- Keeps a cabinet door's concealed hinges outside the sealed room. It forms a closed channel in the corner between a partition and the side panel with the door.
- Datum: that corner at deck level; x from the partition, y inward from the side panel's inner face, z up.
- Hinges: they reach x = 43 and y = 58.
- Door opening in the side panel: z = 32 to 945. The closed door's inner face lies at y = 0.
- The door's gasket frame butts against the channel, with its front face at y = 3.
- Roof's underside: z = 973. The side panel's lip on the deck reaches y = 23.
- Must be tight to IP54.
- 200 a year.

Two walls close the corner, so one bend in a 2 mm DC01 sheet makes the whole channel, with a single long edge to weld on each neighbour. It is 973 mm tall, from deck to roof.

The wall that stands on the partition has its near face at y = 64, and the other wall has its near face at x = 49. Both clear the hinges by 6 mm.

The second wall runs out to the side panel, but along the door opening it steps back 3 mm. There it ends flush with the gasket frame's face, and the closing door does not strike it. Above and below the opening it reaches the panel and can be welded. Its foot is cut out round the side panel's lip, which is 2 mm thick and has an inside bend radius of 2 mm. The cut is 3 mm high and runs to y = 24, with a 2 mm chamfer over the bend, so the gap round the lip is about 1 mm. A plain cut 6 mm high would leave a slot 4 mm high there, from the channel into the sealed room.

Even the narrow gap would let water in, and the channel's ends only butt on deck and roof. For IP54, polyurethane sealant fills the gap and closes both ends. It is laid after painting, when the cabinet stands on the deck; with the door open, a nozzle reaches all three places through the channel.

The part in build123d (millimetres):

```python
"""Hinge pocket."""

import functools
from build123d import *

DECK_Z = 200
SHEET = 2
HALF = 190
TOP_Z = 1175
LIP = 25
OPENING = (227, 794, 232, 1145)
GASKET_GAP = 3
POCKET = (276, -124)
PARTITION_X = 225


def outline(points, plane=Plane.XY):
    area = sum(a[0] * b[1] - b[0] * a[1] for a, b in zip(points, points[1:] + points[:1]))
    with BuildSketch(plane) as sketch:
        Polygon(*(points if area > 0 else points[::-1]), align=None)
    return sketch.sketch


def rectangle(x0, x1, y0, y1):
    return [(x0, y0), (x1, y0), (x1, y1), (x0, y1)]


def flange(a, b, height, t=SHEET, angle=90, on=Plane.XY, shape=None):
    """Bends a flange up from the edge a-b, which has the sheet on its left; the inside radius is one thickness.
    height: over the outside of a square bend. Returns the flange's outer face: x from b to a, y away from the bend, z inward."""
    start, end = on.from_local_coords((*a, 0)), on.from_local_coords((*b, 0))
    width, back = (end - start).length, (start - end).normalized()
    axis = Axis(end + on.z_dir * 2 * t, back)
    edge = outline(rectangle(0, width, 0, t), Plane(origin=end, x_dir=back, z_dir=back.cross(on.z_dir)))
    revolve(edge, axis=axis, revolution_arc=angle)
    face = Plane(origin=end.rotate(Axis((0, 0, 0), back), angle) + axis.position - axis.position.rotate(Axis((0, 0, 0), back), angle),
                 x_dir=back, z_dir=on.z_dir.rotate(Axis((0, 0, 0), back), angle))
    extrude(outline(shape or rectangle(0, width, 0, height - 2 * t), face), t, dir=face.z_dir)
    return face


BEND = 2 * SHEET  # outside radius


@functools.cache
def make_hinge_pocket():
    """y up, with the deck at y = 200 and the partition at x = 225; z runs toward the side panel, whose inner face is at z = 66.
    One leg stands on the partition; the other reaches the side, and steps back along the door."""
    (x, y), low, high = POCKET, DECK_Z, TOP_Z - SHEET
    reach, (z0, z1) = y + SHEET - BEND - (SHEET - HALF), (high - z for z in OPENING[:1:-1])
    # round the side's lip and its bend, with a gap of 1 that sealant fills
    notch = [(high - low, reach - LIP + 1), (high - low - 3, reach - LIP + 1), (high - low - 3, reach - 2), (high - low - 5, reach)]
    with BuildPart() as pocket:
        extrude(outline(rectangle(PARTITION_X, x - BEND, low, high)), SHEET)
        flange((x - BEND, low), (x - BEND, high), 0,
               shape=[(0, 0), (high - low, 0), *notch, (z1, reach), (z1, reach - GASKET_GAP), (z0, reach - GASKET_GAP), (z0, reach), (0, reach)])
    return pocket.part


result = make_hinge_pocket()
```
